This part stands round the neck of a floating lure. When the lure is twitched it must throw water down and outward and lift the head. It is bright, lives in fresh water and goes on over the nose. We make 50,000 a year.

Datum: nose tip on the axis, x aft, z up, mm. The painted ABS head is round, radius 6.3 at x 7, 9.8 at 15 and 11.8 at 25; paint varies where a part seats. Two 1.7 mm tapping screws with 3.2 mm heads can hold it. One is at x 19, z 10.6, square to a flat that rises 12 degrees toward the tail. The other is at x 24.5 on a level flat at z −11.6. Another fitting starts on that flat at x 27.7.

Keep it under 5 g and 50 mm wide. Water strikes its face with 40 N.

Lift needs a face that looks forward and down, so I lean a flat oval, 43 by 35.5 mm, with its top 17 degrees forward. It crosses the axis at x 16.4. The 20.8 by 21.6 mm opening follows the head's slanted section there, so the head itself takes the 40 N.

Quarter-hard 304 strip stays bright in fresh water and still bends. At 0.5 mm it weighs about 3.5 g and by estimate yields near 68 N. At 1 mm it would pass 5 g.

Two tabs are bent aft from the opening's edge, 85 degrees at the back and 107 at the throat. They taper from 7 to 4.4 mm and end short of the next fitting, and 0.8 mm reliefs free their roots. Their holes are slotted by 0.8 mm, so the collar can seat on the paint before it is screwed down. A progressive die makes it, with a slide for the throat tab.

CAD program (CadQuery, mm):

```python
"""Collar. The front face lies on XY, +X toward the belly; the tabs are bent aft, to +Z."""

import math
import cadquery as cq

BELLY_FLAT = 11.6  # from the axis to the flat under the throat tab
BACK_FLAT, BACK_SLOPE = 10.6, 12  # the flat under the back tab, at its screw
COLLAR_T = 0.5
COLLAR_X, COLLAR_LEAN = 16.4, 17
COLLAR_W, COLLAR_H, COLLAR_DROP = 43, 35.5, 0.5
OPENING_W, OPENING_H, OPENING_DROP = 20.8, 21.6, 1
TAB_ROOT_W = 7  # two tabs, on back and throat
TAB_W, TAB_HOLE, TAB_BEND_R = 4.4, 2, 0.5
TAB_SLOT = 0.8  # lets the collar be pushed home on the painted head before it is screwed down
BACK_SCREW_X = 19
THROAT_SCREW_X = 24.5
RELIEF_W = 0.8  # slots beside the tabs


def belly_seat(x):
    """A place on the belly's flat: its X points aft, its Z out of the body."""
    return cq.Plane((x, 0, -BELLY_FLAT), (1, 0, 0), (0, 0, -1))


TAB_SEATS = [cq.Plane.XY(origin=(BACK_SCREW_X, 0, BACK_FLAT)).rotated((0, -BACK_SLOPE, 0)), belly_seat(THROAT_SCREW_X)]
COLLAR_PLANE = cq.Plane.XY(origin=(COLLAR_X, 0, 0)).rotated((0, 90 - COLLAR_LEAN, 0))


def collar_tabs():
    """For each tab, in the collar's frame: the way it points before bending, where its bend starts, the angle, and the straight from bend to screw."""
    tabs = []
    for way, flat in zip((1, -1), TAB_SEATS):
        screw = COLLAR_PLANE.toLocalCoords(flat.origin)
        x_dir = COLLAR_PLANE.toLocalCoords(flat.origin + flat.xDir) - screw
        angle = math.degrees(x_dir.getAngle(cq.Vector(way, 0, 0)))
        to_front = screw.z / x_dir.z
        setback = (TAB_BEND_R + COLLAR_T) * math.tan(math.radians(angle / 2))
        tabs.append((way, screw.x - to_front * x_dir.x - way * setback, angle, to_front - setback))
    return tabs


def collar_ring():
    ring = cq.Workplane("XY").center(COLLAR_DROP, 0).ellipse(COLLAR_H / 2, COLLAR_W / 2).extrude(COLLAR_T)
    ring = ring.cut(cq.Workplane("XY").center(OPENING_DROP, 0).ellipse(OPENING_H / 2, OPENING_W / 2).extrude(COLLAR_T))
    for _, root, _, _ in collar_tabs():
        ring = ring.cut(
            cq.Workplane("XY").center(root / 2, 0).rect(abs(root), TAB_ROOT_W + 2 * RELIEF_W).extrude(COLLAR_T)
        )
        ring = ring.cut(
            cq.Workplane("XY")
            .pushPoints([(root, side * (TAB_ROOT_W + RELIEF_W) / 2) for side in (-1, 1)])
            .circle(RELIEF_W / 2)
            .extrude(COLLAR_T)
        )
    return ring


def flat_tab(plane, reach):
    """A tab that tapers from the origin along X to its screw at reach."""
    tab = (
        cq.Workplane(plane)
        .polyline([(0, -TAB_ROOT_W / 2), (reach, -TAB_W / 2), (reach, TAB_W / 2), (0, TAB_ROOT_W / 2)])
        .close()
        .extrude(COLLAR_T)
    )
    end = cq.Workplane(plane).center(reach, 0).slot2D(TAB_SLOT + TAB_W, TAB_W).extrude(COLLAR_T)
    hole = cq.Workplane(plane).center(reach, 0).slot2D(TAB_SLOT + TAB_HOLE, TAB_HOLE).extrude(COLLAR_T)
    return tab.union(end).cut(hole)


collar = collar_ring()
for way, root, angle, straight in collar_tabs():
    bend_z = COLLAR_T + TAB_BEND_R
    bend = (
        cq.Workplane("YZ", origin=(root, 0, 0))
        .center(0, COLLAR_T / 2)
        .rect(TAB_ROOT_W, COLLAR_T)
        .revolve(angle, (0, bend_z - COLLAR_T / 2, 0), (-way, bend_z - COLLAR_T / 2, 0))
    )
    turned = cq.Plane.XY(origin=(root, 0, bend_z)).rotated((0, -way * angle, 0))
    seat = cq.Plane(turned.toWorldCoords((0, 0, -bend_z)), turned.xDir, turned.zDir)
    collar = collar.union(bend).union(flat_tab(seat, way * straight))

result = collar
```
